Please design the central frame of a palm-sized folding quadcopter. Datum: the floor under its middle; x forward, y left, z up, in mm.

- Battery: 21.0 wide, z 10.8 to 25.3, slides in from the tail to x 22.6. Hold it at about 5 N by its top groove, 0.9 deep at x −19.
- Arm roots, 5 high: front on top at (20, ±18.4), mid-height z 30.1, open 61° from the nose, folding 115° rearward; rear underneath at (−22.7, ±18.4), z 12.1, open 117°, folding 113° forward. Motor leads enter beside each hinge. A hand may force 11 N at 52 from it.
- Circuit board: underside z 30, screw at (29, 4). Its two contact blades, 0.5 thick, reach down to the battery at y −2.6 and −6.6, x 18.4 to 26.2. Upper shell: screws from below, through frame and board, at (−29.5, ±6.6); posts at its tail corners reach down to z 23.8, behind x −34.1 and outside y ±11.9.
- Light strip: on a plane at z 27.2, falling 1.7° forward; 1.2 pegs at x −27, −11, 5, 31 and 38, y ±11.3, and at (−35.6, ±8.5).
- Belly cover: joins at z 9.4, screws at (24.3, ±9.8); its bulkhead, x 26.1 to 27.3, rises to z 19.

300,000 a year.

One ABS moulding does this: a 1 mm roof on the light strip's plane, with side walls down to the belly joint. The battery bay is open below and at the tail, so the core draws straight out. Ribs stand about 0.2 mm off the top of the battery's flanks and guide it.

The front arms lie on ears that grow from the walls. The rear arms hang under a second pair, whose pockets take the motor leads. Blocks beside each hinge stop the arm. The open stop touches about 4.4 mm from the axis, so it carries 11 × 52 / 4.4 = 130 N, and I join it to the ear, and at the rear also to the wall.

The latch is a tongue of the roof, 10 mm wide and 1 mm thick, with its nose 12 mm from the root. Lifting it 0.9 mm strains it 1.5 × 1 × 0.9 / 12² = 0.9%, which ABS stands repeatedly. Its holding face slopes at 60°, so a firm pull releases the battery. Windows in the roof let heat out, and posts on it carry the circuit board.

The part in build123d (millimetres):

```python
"""Body."""

from math import copysign, cos, radians, sin, tan
from build123d import *

WALL = 1.0
DRAFT = 1.0
DEEP_DRAFT = 0.6
PLAY = 0.1
PILOT = 1.1
CLEAR = 1.5
HEAD_ROOM = 2.9
PILOT_FLARE = 0.04  # a drafted pilot is this much wider at its mouth
BOSS_D = 3.2
RING_BORE = 4.0
RING_CORD = 1.0
BAND_Z = 27.2
BAND_TILT = 1.7
BAND = Location((0, 0, BAND_Z), (0, BAND_TILT, 0))
SIDE_BAND = (-33.7, 11.8)
PEG_D, PEG_Y = 1.2, 11.3
SIDE_PEG_PITCH = 16.0
NOSE_PEGS = [(31.0, PEG_Y), (38.0, PEG_Y)]
TAIL_PEGS = [(-35.6, 8.5)]
HALF_W, TAIL_X, NOSE_X, NOTCH_X, NOTCH_Y = 13.8, -37.5, 45.7, 41.1, 7.8
SHOULDER_X, PRONG_Y = 40.6, 9.9
PLAN = [(TAIL_X, HALF_W), (SHOULDER_X, HALF_W), (NOSE_X, PRONG_Y), (NOSE_X, NOTCH_Y), (NOTCH_X, NOTCH_Y)]
POST_Z, POST_X, POST_Y = 23.8, (-42.4, -40.3, -34.0), (11.6, 15.4)
PIVOT_Y = 18.4
FRONT_X = 20.0
FRONT_HEADING = 61.0
FRONT_Z = 30.1
FRONT_FOLD = 115.0
REAR_X = -22.7
REAR_HEADING = 117.0
REAR_Z = 12.1
REAR_FOLD = 113.0
ARM_W = 9.4
ROOT_H = 5.0
PIVOT_D, SPIGOT_H, SLEEVE_D, COLLAR_D, HEAD_DEPTH = 3.6, 2.2, 6.0, 5.0, 1.2
SHOULDER_ANGLE, CURL_ANGLE = -56.0, 136.0  # between these the root is cut back to its sleeve, for the stop
EAR_Y, EAR_BASE, EAR_TIP, EAR_CORNER, EAR_BEVEL = 23.0, 7.7, 3.7, 1.4, 0.8
UPPER_EAR_H, LOWER_EAR_H = 2.9, 1.9
FORK_TOP, FORK_LOW = ROOT_H / 2, ROOT_H / 2 + 2 * PLAY  # an O-ring under the sleeve holds the root against the upper ear
DETENT_X, DETENT_DEPTH = (3.4, 4.5), 0.35
POCKET_H, POCKET_X, CHANNEL_X = 1.6, (-4.2, 1.4), (-3.4, 0.8)  # in the upper ears
SEAM_Z = REAR_Z - FORK_LOW
BODY_FRONT_X, BAY_HALF = 27.3, 12.2
BODY_TAIL = [(TAIL_X, POST_Z), (-35.7, 12.0), (-33.8, SEAM_Z)]
PANELS = [(-31.2, -13.8, 15.3, 13.2), (-14.5, 11.8, 14.0, 13.6)]  # from x, to x, foot, y at the foot
BULKHEAD_Z = 19.0
BELLY_SCREWS = [(24.3, 9.8)]
TAIL_SCREWS = [(-29.5, 6.6)]
SHIELD_X = (-32.1, -17.5)
GUIDE_RIBS = ((TAIL_X - 1, SHIELD_X[0] - 0.2, 0), (SHIELD_X[1] + 0.2, -16.1, 0), (11.0, 12.2, 3.0))  # from x, to x, length of the ramp behind it
DECK_WINDOWS, DECK_WINDOW_HALF = ((-26.4, -7.2), (0.0, 8.8), (13.2, 21.2)), 8.8
WIRE_NOTCH_X, WIRE_NOTCH_Y = (-24.0, SHIELD_X[1]), BAY_HALF  # notches in the rear window, wide enough for a plug and flush with the wall that the leads rise along
LATCH_X = -19.0
LATCH_HALF = 5.0
LATCH_NOSE_HALF = 1.5
LATCH_DEPTH = 0.9
LATCH_LAND, LATCH_HOLD, LATCH_LEAD = 0.5, 60.0, 30.0  # its nose: flat, and the slopes that hold and that lead in
BATTERY_X = (-37.3, 22.6)
BATTERY_HALF = 10.5
BATTERY_Z = (10.8, 25.3)
SOCKET_Y = -4.6
CONTACT_PITCH = 4.0
CONTACT_W = 2.2
CONTACT_X = 25.1
CONTACT_REACH = 18.4
CONTACTS = [(CONTACT_X, SOCKET_Y + side * CONTACT_PITCH / 2) for side in (1, -1)]
FLIGHT_Z = 30.0
BOARD_SCREW = (29.0, 4.0)
BOARD_RESTS = [(-5.0, 4.0), (11.0, 0.0)]


def both(points):
    """Points of the left side, and their twins on the right."""
    return [(x, side * y) for x, y in points for side in (1, -1)]


def closed(half):
    """An outline from its left half."""
    return [*half, *[(x, -y) for x, y in reversed(half)]]


def pair(outline):
    """An outline on the left side, and its twin on the right."""
    return outline, [(x, -y) for x, y in outline]


def box(x0, x1, y0, y1):
    return [(x0, y0), (x1, y0), (x1, y1), (x0, y1)]


def polar(r, angle):
    return r * cos(radians(angle)), r * sin(radians(angle))


def sense(outline):
    """1 for an outline that runs anticlockwise, else -1."""
    return 1 if sum(a[0] * b[1] - b[0] * a[1] for a, b in zip(outline, outline[1:] + outline[:1])) > 0 else -1


def inset(outline, by):
    """The outline with every side moved inward."""
    ring = zip(outline[-1:] + outline[:-1], outline, outline[1:] + outline[:1])
    normal = lambda a, b: Vector(a[1] - b[1], b[0] - a[0]).normalized() * sense(outline)
    corners = [Vector(b) + (normal(a, b) + normal(b, c)) * (by / (1 + normal(a, b).dot(normal(b, c)))) for a, b, c in ring]
    return [(p.X, p.Y) for p in corners]


def level(z, down=False):
    return Plane((0, 0, z), (1, 0, 0), (0, 0, -1 if down else 1))


def band_plane(h=0.0):
    return Plane(BAND).offset(h)


def band_z(x, h=0.0):
    return BAND_Z + h - x * tan(radians(BAND_TILT))


def drawn(plane, *outlines, r=0.0):
    with BuildSketch(plane) as s:
        for outline in outlines:
            Polygon(*outline[::sense(outline)], align=None)
        if r:
            fillet(s.vertices(), r)
    return s.sketch


def plan(z, *outlines, r=0.0, down=False):
    """Outlines (x, y) at a height, facing up or down."""
    return drawn(level(z, down), *[[(x, -y if down else y) for x, y in outline] for outline in outlines], r=r)


def side_view(y, *outlines, r=0.0):
    """Outlines (x, z) at y, facing the right side."""
    return drawn(Plane.XZ.offset(-y), *outlines, r=r)


def drafted(z, height, *outlines, angle=DEEP_DRAFT):
    """Prisms that narrow away from z, upward or (with a negative height) downward, with sharp corners."""
    with BuildPart() as p:
        for outline in outlines:
            loft([plan(z, outline), plan(z + height, inset(outline, abs(height) * tan(radians(angle))))], ruled=True)
    return p.part


def circles(plane, centres, d):
    with BuildSketch(plane) as s:
        with Locations(*centres):
            Circle(d / 2)
    return s.sketch


def discs(z, centres, d, down=False):
    return circles(level(z, down), [(x, -y if down else y) for x, y in centres], d)


def ear_plan(x, z, inner_y, down=False):
    """Both ears of one pair of arms; they reach into the wall as far as inner_y."""
    half = [(x - EAR_BASE, inner_y), (x - EAR_BASE, HALF_W), (x - EAR_TIP, EAR_Y), (x + EAR_TIP, EAR_Y), (x + EAR_BASE, HALF_W), (x + EAR_BASE, inner_y)]
    with BuildSketch(level(z, down)) as s:
        for outline in pair(half):
            Polygon(*outline[::sense(outline)], align=None)
        fillet([v for v in s.vertices() if abs(v.Y) > PIVOT_Y], EAR_CORNER)
    return s.sketch


def from_pivot(x, points):
    """Points (u, v) measured from a left hinge, u toward the side on which its arm opens."""
    return [(x + copysign(1, x) * u, PIVOT_Y + v) for u, v in points]


def wire_channels(x):
    """Where the leads pass from the ears' pockets through the wall."""
    return pair(from_pivot(x, box(*CHANNEL_X, BAY_HALF - 1.5 - PIVOT_Y, HALF_W + 1 - PIVOT_Y)))


def upper_ears(x, z, inner_y):
    """Bevelled ears over the arms at height z; in a pocket under each, the motor's leads wind round the hinge post."""
    pivots, under = both([(x, PIVOT_Y)]), z + FORK_TOP
    inner, outer = HALF_W + 0.2 - PIVOT_Y, EAR_Y - 0.9 - PIVOT_Y
    pocket = from_pivot(x, [(POCKET_X[1], inner), (POCKET_X[1], outer), (0.7 - EAR_TIP, outer), (POCKET_X[0], 0.8), (POCKET_X[0], inner)])
    with BuildPart() as p:
        extrude(ear_plan(x, under, inner_y), UPPER_EAR_H - EAR_BEVEL)
        extrude(ear_plan(x, under + UPPER_EAR_H - EAR_BEVEL, inner_y), EAR_BEVEL, taper=45)
        extrude(plan(under, *pair(pocket), r=0.4), POCKET_H, mode=Mode.SUBTRACT)
        extrude(discs(under, pivots, COLLAR_D), POCKET_H)
        tip, r = z - FORK_LOW + SPIGOT_H, PIVOT_D / 2
        narrow = r - (under - tip) * tan(radians(DRAFT))
        for _, y in pivots:
            revolve(side_view(y, [(x, tip), (x + r - 0.3, tip), (x + narrow, tip + 0.3), (x + r, under), (x, under)]), Axis((x, y, 0), (0, 0, 1)))
        extrude(discs(tip, pivots, PILOT + PILOT_FLARE), 3.7, taper=DEEP_DRAFT, mode=Mode.SUBTRACT)
    return p.part


def detent_grooves(x, z, headings):
    """Radial vee grooves in the lower ears, one for the open and one for the folded arm."""
    depth = DETENT_DEPTH + 0.05
    with BuildPart() as p:
        for side in (1, -1):
            for heading in headings:
                across = Plane((x, side * PIVOT_Y, z), (*polar(1, side * heading + 90), 0), (*polar(1, side * heading), 0))
                extrude(drawn(across.offset(DETENT_X[0] - 0.25), [(0, -depth), (depth + 0.3, 0.3), (-depth - 0.3, 0.3)]), 3.5)
    return p.part


def lower_ears(x, z, inner_y, headings):
    """Plates under the arms at height z, with spigot, detent grooves and screw seat."""
    pivots, top = both([(x, PIVOT_Y)]), z - FORK_LOW
    with BuildPart() as p:
        extrude(ear_plan(x, top, inner_y, down=True), LOWER_EAR_H)
        add(detent_grooves(x, top, headings), mode=Mode.SUBTRACT)
        extrude(discs(top, pivots, PIVOT_D), SPIGOT_H)
        chamfer(p.edges().group_by(Axis.Z)[-1], 0.3)
        extrude(discs(top, pivots, RING_BORE), RING_CORD / 2)  # centres the O-ring
        extrude(discs(top - LOWER_EAR_H, pivots, HEAD_ROOM), HEAD_DEPTH, mode=Mode.SUBTRACT)
        extrude(discs(top - LOWER_EAR_H, pivots, CLEAR), ROOT_H, mode=Mode.SUBTRACT)
    return p.part


def stop_walls(x, heading, fold):
    """Outlines of the blocks that the root's shoulder meets when open, and its flank when folded, on both sides."""
    opened = heading if x > 0 else 180 - heading
    face, wall, inner = opened + SHOULDER_ANGLE + 0.2, HALF_W - PIVOT_Y, BAY_HALF - PIVOT_Y
    slant = (EAR_BASE - EAR_TIP) / (EAR_Y - HALF_W)
    toe = polar((EAR_BASE + wall * slant) / (cos(radians(face)) + slant * sin(radians(face))), face)
    nose = [polar(SLEEVE_D / 2 + 0.25, face - step) for step in (0, 20, 40)]
    heel = polar(ARM_W / 2 + 0.25, opened + fold + CURL_ANGLE + 4)
    flank = [tuple(Vector(along, ARM_W / 2 - 0.02).rotate(Axis.Z, opened + fold))[:2] for along in (5.4, 7.1)]
    open_stop = [(heel[0], inner), (EAR_BASE, inner), (EAR_BASE, wall), toe, *nose, heel]
    fold_stop = [(-EAR_BASE, inner), (-5.7, inner), *flank, (-EAR_BASE, wall)]
    return [*pair(from_pivot(x, open_stop)), *pair(from_pivot(x, fold_stop))]


def side_panels(reach=HALF_W + 1):
    """The shallow panels in both flanks."""
    with BuildPart() as p:
        for x0, x1, z, y in PANELS:
            add(drafted(z, 16, *pair(box(x0, x1, y, reach)), angle=-DEEP_DRAFT))
    return p.part


def post_notches(z=POST_Z - PLAY):
    with BuildPart() as p:
        for outline in pair(box(POST_X[0] - 20, POST_X[2] - 0.1, POST_Y[0] - 0.1, HALF_W + 20)):
            loft([plan(z, outline), plan(z + 6, inset(outline, -0.1))], ruled=True)
    return p.part


def diffuser_pegs():
    middle = sum(SIDE_BAND) / 2
    return both([*[(middle + k * SIDE_PEG_PITCH, PEG_Y) for k in (-1, 0, 1)], *NOSE_PEGS, *TAIL_PEGS])


def latch_nose(top):
    """The latch's nose as (x, z), from its flat up to a height."""
    low, back = BATTERY_Z[1] - LATCH_DEPTH, LATCH_X - LATCH_LAND
    return [(back - (top - low) / tan(radians(LATCH_LEAD)), top), (back, low), (LATCH_X, low), (LATCH_X + (top - low) / tan(radians(LATCH_HOLD)), top)]


LATCH_RAMP = latch_nose(BATTERY_Z[1] + 0.4)
LATCH_SPAN = (LATCH_RAMP[0][0], DECK_WINDOWS[0][1])  # tip and root


def deck_windows():
    """Cooling windows in the roof of the bay; the rear one is notched for the leads, and leaves the latch's tongue standing."""
    (rear, root), (x0, x1) = DECK_WINDOWS[0], WIRE_NOTCH_X
    half = [(rear, DECK_WINDOW_HALF), (x0, DECK_WINDOW_HALF), (x0, WIRE_NOTCH_Y), (x1, WIRE_NOTCH_Y), (x1, DECK_WINDOW_HALF), (root, DECK_WINDOW_HALF), (root, LATCH_HALF), (LATCH_SPAN[0], LATCH_HALF)]
    with BuildPart() as p:
        extrude(plan(BATTERY_Z[1], closed(half), r=1.0), 4)
        extrude(plan(BATTERY_Z[1], *[box(*span, -DECK_WINDOW_HALF, DECK_WINDOW_HALF) for span in DECK_WINDOWS[1:]], r=1.5), 4)
    return p.part


top = band_z(TAIL_X) + 0.5
nose_z = POST_Z - PLAY
seat_z = band_z(TAIL_SCREWS[0][0]) - WALL - 0.2
with BuildPart() as bay:
    # Battery bay, open below and at the tail
    extrude(plan(SEAM_Z, box(TAIL_X - 5, BODY_FRONT_X - 0.9, -BAY_HALF - 0.2, BAY_HALF + 0.2)), 20, taper=DEEP_DRAFT)
    extrude(plan(nose_z, inset(closed([(BODY_FRONT_X + 0.1 - WALL, HALF_W), *PLAN[1:]]), WALL)), 4)
    extrude(plan(nose_z, box(NOTCH_X - 2, NOSE_X, -NOTCH_Y - 0.05, NOTCH_Y + 0.05)), 4)
    split(bisect_by=band_plane(-WALL), keep=Keep.BOTTOM)
    # Guide ribs, tail lip, screw posts and screw seats
    for x0, x1, ramp in GUIDE_RIBS:
        face = BATTERY_HALF + 0.15
        rib = [(x0 - ramp * (HALF_W - face) / (BAY_HALF - face), HALF_W), (x0, face), (x1, face), (x1, HALF_W)]
        add(drafted(top, SEAM_Z - top - 1, *pair(rib)), mode=Mode.SUBTRACT)
    extrude(plan(BATTERY_Z[1] + 0.2, box(TAIL_X - 1, TAIL_X + 1.1, -HALF_W, HALF_W)), 3, mode=Mode.SUBTRACT)
    x, y = BELLY_SCREWS[0]
    extrude(plan(top, *pair(box(BATTERY_X[1] - 0.1, BODY_FRONT_X + 0.2, y - BOSS_D / 2 - 0.2, HALF_W)), down=True), top - SEAM_Z + 1, taper=DEEP_DRAFT, mode=Mode.SUBTRACT)
    extrude(discs(seat_z, both(TAIL_SCREWS), BOSS_D + 0.4), 2, mode=Mode.SUBTRACT)
with BuildPart() as p:
    add(drafted(top, SEAM_Z - top, closed(PLAN)))
    split(bisect_by=band_plane(), keep=Keep.BOTTOM)
    # Raked tail, the space under the nose and the seat of the belly's bulkhead
    extrude(side_view(20, [(TAIL_X - 2, POST_Z), *BODY_TAIL, (TAIL_X - 2, SEAM_Z)],
                      [(BODY_FRONT_X - 1.3, SEAM_Z), (BODY_FRONT_X - 1.1, BULKHEAD_Z + PLAY), (BODY_FRONT_X, BULKHEAD_Z + PLAY), (BODY_FRONT_X + 0.1, nose_z), (NOSE_X + 1, nose_z), (NOSE_X + 1, SEAM_Z)]), 40, mode=Mode.SUBTRACT)
    add(side_panels(), mode=Mode.SUBTRACT)
    add(post_notches(), mode=Mode.SUBTRACT)
    # Hinges: the rear arms hang under their ears, the front arms lie on theirs
    add(upper_ears(REAR_X, REAR_Z, BAY_HALF - 1))
    add(drafted(REAR_Z + FORK_TOP, -FORK_TOP - FORK_LOW, *stop_walls(REAR_X, REAR_HEADING, REAR_FOLD)))
    add(bay.part, mode=Mode.SUBTRACT)
    add(lower_ears(FRONT_X, FRONT_Z, BAY_HALF, (FRONT_HEADING, FRONT_HEADING + FRONT_FOLD)))
    add(drafted(FRONT_Z - FORK_LOW, FORK_TOP + FORK_LOW, *stop_walls(FRONT_X, FRONT_HEADING, FRONT_FOLD)))
    # Cooling windows, pockets over the screw posts, ways for the leads and the contact blades, and peg holes
    add(deck_windows(), mode=Mode.SUBTRACT)
    extrude(plan(top, *pair(box(BATTERY_X[1] + 1.1, BODY_FRONT_X - 1.1, y - 0.7, BAY_HALF - 0.1)), down=True), top - BULKHEAD_Z - 1.2, taper=DRAFT, mode=Mode.SUBTRACT)
    extrude(plan(REAR_Z + FORK_TOP + POCKET_H, *wire_channels(REAR_X), down=True), FORK_TOP + FORK_LOW + POCKET_H, taper=-DEEP_DRAFT, mode=Mode.SUBTRACT)
    extrude(plan(BATTERY_Z[1] - 1, *[box(CONTACT_REACH, x + CONTACT_W / 2 + PLAY, y - 0.5, y + 0.5) for x, y in CONTACTS]), 4, mode=Mode.SUBTRACT)
    extrude(discs(band_z(NOSE_X) - 1.5, diffuser_pegs()[:-2], PEG_D + 0.2), 5, mode=Mode.SUBTRACT)
    extrude(discs(BATTERY_Z[1], both(TAIL_PEGS), PEG_D + 0.2), 5, mode=Mode.SUBTRACT)
    # The latch's nose lifts at 2.4 N, and lets the battery go at a pull of about 5 N
    root_z = band_z(LATCH_X) - WALL / 2
    extrude(side_view(LATCH_NOSE_HALF, [(LATCH_SPAN[0], root_z), LATCH_RAMP[0], *latch_nose(root_z)[1:]]), 2 * LATCH_NOSE_HALF)
    # Posts of the flight board, and screw holes
    for centres, d in (([*both(TAIL_SCREWS), BOARD_SCREW], BOSS_D), (BOARD_RESTS, 1.6)):
        for centre in centres:
            foot = band_z(centre[0]) - WALL / 2
            extrude(discs(foot, [centre], d + 0.1), FLIGHT_Z - foot, taper=DRAFT)
    extrude(discs(FLIGHT_Z, [BOARD_SCREW], PILOT, down=True), 3.7, mode=Mode.SUBTRACT)
    extrude(discs(seat_z, both(TAIL_SCREWS), CLEAR), 4, mode=Mode.SUBTRACT)
    extrude(discs(SEAM_Z, both(BELLY_SCREWS), PILOT + PILOT_FLARE), 5.6, taper=DEEP_DRAFT, mode=Mode.SUBTRACT)

result = p.part
```
